The start button of a walking toy robot. A child presses it, and it squeezes a rubber dome on the circuit board behind.

1. Datum: the dome's axis and the outer face of the chest wall, which is 1.3 mm thick.
2. The window in the wall is a trapezium, 5.7 mm up and 5.7 down from the axis, 9.1 wide at the bottom and 13.1 at the top.
3. The board's front face lies 4.5 mm behind the datum face.
4. The dome's stem is 3.8 mm across and stands 4.2 off the board. It closes its contact when squeezed by 0.7 mm, at 1.5 N.
5. Hard presses must not crush the dome.
6. The button must not rattle or come out through the window.
7. It goes in from behind, before the chest is closed.
8. 100,000 a year.

Pressing has to close the contact early and then end on something solid. The button is a single ABS moulding that follows the window with 0.2 mm of play and stands 1.3 mm proud of the chest.

A 1 mm flange behind the wall overlaps the window by about 0.7 mm at the sides and bottom, so it cannot come out. The stem sits in a tapered socket whose floor squeezes it by 0.2 mm at rest. That holds the flange against the wall and stops the rattle. The contact closes after another 0.5 mm.

Three pins, 1.4 mm across, end 0.8 mm from the board. Two stand near the top corners and one at the bottom, so an off-centre press also lands on the board and not on the dome. Three V-grooves, 0.4 mm deep, give the finger grip. The mould parts on the flange's face.

CAD program (FreeCAD, mm):

```python
"""Button. Ribbed; the rubber dome holds its flange against the chest, and three pins stop it on the board.
It is drawn in its place in the robot, with z up: the dome's axis lies along y at x = 0, z = BUTTON_Z,
the chest wall's outer face is at y = STRIP_Y, and the child presses toward +y."""

import FreeCAD as App
import Part
from FreeCAD import Vector
from math import atan2, cos, degrees, radians, sin, tan

WALL = 1.3
STRIP_Y = -26.7
BOARD_Y = -21.2
BOARD_T = 1
BUTTON_Z, BUTTON_TRAVEL = 120.8, 0.8


def spot(axis, u, v, w):
    """The point (u, v) of a view along axis, at w on that axis."""
    return Vector(*{"x": (w, u, v), "y": (u, w, v), "z": (u, v, w)}[axis])


def both(half, about=0):
    """A symmetric outline from its right half."""
    return [(about + p[0], *p[1:]) for p in half] + [(about - p[0], *p[1:]) for p in reversed(half) if p[0]]


def polar(r, angle, about=(0, 0)):
    return about[0] + r * cos(radians(angle)), about[1] + r * sin(radians(angle))


def bearing(a, b):
    return degrees(atan2(b[1] - a[1], b[0] - a[0]))


def outline(points, axis, w, grow=0):
    """A closed wire through points (u, v) or (u, v, corner radius), grown outward.
    The points run anticlockwise round a convex shape."""
    corners, edges = [], []
    for before, here, after in zip(points[-1:] + points[:-1], points, points[1:] + points[:1]):
        way = bearing(before, here)
        turn = (bearing(here, after) - way) % 360
        tip = polar(grow / cos(radians(turn / 2)), way - 90 + turn / 2, here)
        r = here[2] + grow if here[2:] else 0
        run = r * tan(radians(turn / 2))
        middle = polar(r / cos(radians(turn / 2)) - r, way + 90 + turn / 2, tip)
        corners.append((spot(axis, *polar(-run, way, tip), w), spot(axis, *middle, w),
                        spot(axis, *polar(run, way + turn, tip), w)))
    for (start, middle, end), following in zip(corners, corners[1:] + corners[:1]):
        if (end - start).Length > 1e-6:
            edges.append(Part.Arc(start, middle, end).toShape())
        edges.append(Part.LineSegment(end, following[0]).toShape())
    return Part.Wire(edges)


def prism(axis, points, a, b, draft=0):
    """An outline drawn out from a to b, leaning in by draft."""
    base = outline(points, axis, a)
    if not draft:
        return Part.Face(base).extrude(spot(axis, 0, 0, b - a))
    return Part.makeLoft([base, outline(points, axis, b, -abs(b - a) * tan(radians(draft)))], True, True)


def peg(axis, at, d, a, b, draft):
    """A round of diameter d at a that runs to b, leaning in by draft."""
    return Part.makeCone(d / 2, d / 2 - abs(b - a) * tan(radians(draft)), abs(b - a),
                         spot(axis, *at, a), spot(axis, 0, 0, b - a))


BUTTON = [(4.4, 115.3, 0.8), (6.3, 126.3, 0.5)]


def dome_socket():
    """It sits on the rubber dome's stem, and presses it 0.2 at rest."""
    return peg("y", (0, BUTTON_Z), 4.2, STRIP_Y + WALL + 1.1, STRIP_Y + 0.5, 6)


inner, face = STRIP_Y + WALL, STRIP_Y - 1.3
part = prism("y", both(BUTTON), inner, face, 1)
flange = prism("y", both([(5.2, 114.4, 0.8), (7.3, 126.6, 0.5)]), inner, inner + 1)
stops = [peg("y", (x, z), 1.4, inner + 0.5, BOARD_Y - BOARD_T - BUTTON_TRAVEL, 1)
         for x, z in ((5.2, 125.2), (-5.2, 125.2), (0, 115.4))]
part = part.fuse([flange] + stops).removeSplitter()
grooves = [prism("x", [(face - 0.1, z - 0.45), (face + 0.4, z), (face - 0.1, z + 0.45)], -7, 7)
           for z in (117.6, 120.6, 123.6)]
part = part.cut(grooves + [dome_socket()])

result = part
Part.show(result)
```
